We need the earthed skin of a 24 kV T-shaped cable connector, 60,000 a year. Measure from where the horizontal and vertical axes cross.

Inside lies a live screen, 52 mm across on the horizontal axis and 50 on the vertical. It needs 8 mm of insulating EPDM round it, which is injected into your part later and must bond to it. The bushing end is 108.5 mm in front; there the insulation has a 68 mm bore, 12 deep, and is 3 mm thick. The rear end is 53 mm behind: an opening 59 across, where a cap's conductive skirt presses on your part. The cable end is 201 mm below: a 54 mm bore, 8 deep, led in from 56, takes a conductive tail 56 across.

An earth lead's small bolt needs a 4 mm hole near the cable end. Contact from tail and cap to that bolt may have 5,000 ohms at most. Stay within 90 mm width. It gets wet.

The skin must conduct, bond to EPDM and survive handling, so I injection-mould it in carbon-filled EPDM. A 2.5 mm wall over 8 mm of insulation gives a 73 mm crossbar, and over 8.25 mm a 71.5 mm leg. At the bushing end the insulation is 74 mm across, so a collar with a 2 mm wall comes to 78 mm.

The leg steps down to 66.5 mm over its last 46 mm. The inside closes further, to the 54 mm entry, while the core behind it is up to 66.5 mm across. The rubber must stretch by about a quarter to come off, so a 30 degree ramp leads it over.

The insulation enters through a 5 mm port in a knob on top. The earthing tab is 4 mm thick and lies in the same middle plane as the knob, so one parting plane forms both. Its hole is 48 mm from the leg's axis, 23 mm above the end.

CAD program (build123d, mm):

```python
"""Outer screen."""

from functools import cache
from math import radians, tan
from build123d import *

CONE_LENGTH = 90
SHOULDER_DEPTH = 12
CONTACT_PROUD = 1.5
LEAD_IN = 1 / tan(radians(30))  # length of a lead-in for each mm of its rise
PALM_T = 10
HEIGHT = 201
FLOOR = PALM_T / 2 + CONTACT_PROUD  # from the leg's axis to the tip of the bushing's cone
FOOT = -FLOOR - CONE_LENGTH
FRONT, REAR = FOOT - SHOULDER_DEPTH, 53
BAR_D, COLLAR_D, COLLAR_LENGTH, COLLAR_RAMP, REAR_ROUND = 73, 78, 18, 2.5, 4
LEG_D, END_D, END_LENGTH, END_RAMP, END_ROUND = 71.5, 66.5, 46, 6, 7
BLEND, RIM = 5, 2
KNOB_D, KNOB_NECK, KNOB_TOP, KNOB_FLANGE = 17, 12, 43, 2
TAB_REACH, TAB_UP, TAB_BASE, TAB_ROUND, TAB_HOLE = 48, 23, 32, 5, 4
WALL = 2.5
TAB_T = 4
PORT_D = 5
RECESS_D = 59
ENTRY_MOUTH = 56
ENTRY_D = 54
ENTRY_DEPTH = 8
ENTRY = [(0, -HEIGHT), (ENTRY_MOUTH / 2, -HEIGHT), (ENTRY_D / 2, LEAD_IN * (ENTRY_MOUTH - ENTRY_D) / 2 - HEIGHT), (ENTRY_D / 2, ENTRY_DEPTH - HEIGHT)]


def profile(*corners, axis=Axis.Z):
    """A half section through corners (radius, along) or (radius, along, rounding)."""
    points = [c[:2] if axis == Axis.Z else c[1::-1] for c in corners]
    with BuildSketch() as outline:
        Polygon(*points, align=None)
        for point, corner in zip(points, corners):
            if corner[2:]:
                fillet(outline.vertices().sort_by_distance((*point, 0))[0], corner[2])
    return outline.sketch


def turned(*corners, axis=Axis.Z):
    """The solid of revolution of that half section."""
    with BuildPart() as body:
        with BuildSketch(Plane.XZ):
            add(profile(*corners, axis=axis))
        revolve(axis=axis)
    return body.part


def tee(bar, leg, blend):
    """Crossbar and leg, blended where they meet."""
    with BuildPart() as body:
        add([bar, leg])
        fillet(body.edges().filter_by(GeomType.BSPLINE), blend)
    return body.part


@cache
def bar_room():
    """Inside of the outer screen's crossbar"""
    r, mouth, step = BAR_D / 2 - WALL, COLLAR_D / 2 - RIM, FRONT + COLLAR_LENGTH - 1
    return turned((0, FRONT), (mouth, FRONT), (mouth, step, 2), (r, step + mouth - r, 2), (r, REAR - WALL, REAR_ROUND - WALL),
                  (RECESS_D / 2, REAR - WALL), (RECESS_D / 2, REAR), (0, REAR), axis=Axis.X)


@cache
def screen_room():
    """Inside of the outer screen; it narrows to the entry by a ramp, on which it strips off its core"""
    r, end, step = LEG_D / 2 - WALL, END_D / 2 - WALL, END_LENGTH - HEIGHT
    leg = turned(*ENTRY, (end, ENTRY_DEPTH + LEAD_IN * (end - ENTRY_D / 2) - HEIGHT, 5), (end, step, 5), (r, step + END_RAMP, 5), (r, 0), (0, 0))
    return tee(bar_room(), leg, BLEND)


@cache
def screen_outside():
    """Crossbar with its collar, leg, filling knob and earthing tab."""
    r, collar, step = BAR_D / 2, FRONT + COLLAR_LENGTH, END_LENGTH - HEIGHT
    bar = turned((0, FRONT), (COLLAR_D / 2, FRONT, 0.5), (COLLAR_D / 2, collar, 2), (r, collar + COLLAR_RAMP, 1), (r, REAR, REAR_ROUND), (0, REAR), axis=Axis.X)
    leg = turned((0, -HEIGHT), (END_D / 2, -HEIGHT, END_ROUND), (END_D / 2, step, 5), (LEG_D / 2, step + END_RAMP, 5), (LEG_D / 2, 0), (0, 0))
    with BuildPart() as body:
        add(tee(bar, leg, BLEND))
        add(turned((0, 0), (KNOB_NECK / 2, 0), (KNOB_NECK / 2, KNOB_TOP - KNOB_FLANGE - 1, 1), (KNOB_D / 2, KNOB_TOP - KNOB_FLANGE, 0.5),
                   (KNOB_D / 2, KNOB_TOP - 0.5, 0.8), (KNOB_NECK / 3, KNOB_TOP), (0, KNOB_TOP)))
        with BuildSketch(Plane.XZ):
            with Locations((TAB_REACH, TAB_UP - HEIGHT)):
                Circle(TAB_ROUND)
            with Locations((END_D / 2 - WALL, TAB_UP - HEIGHT)):
                Rectangle(WALL, TAB_BASE)
            make_hull()
            with Locations((TAB_REACH, TAB_UP - HEIGHT)):
                Circle(TAB_HOLE / 2, mode=Mode.SUBTRACT)
        extrude(amount=TAB_T / 2, both=True)
    return body.part


with BuildPart() as screen:
    add(screen_outside())
    add(screen_room(), mode=Mode.SUBTRACT)
    with BuildSketch():  # filling port through the knob
        Circle(PORT_D / 2)
    extrude(amount=KNOB_TOP, mode=Mode.SUBTRACT)

result = screen.part
```
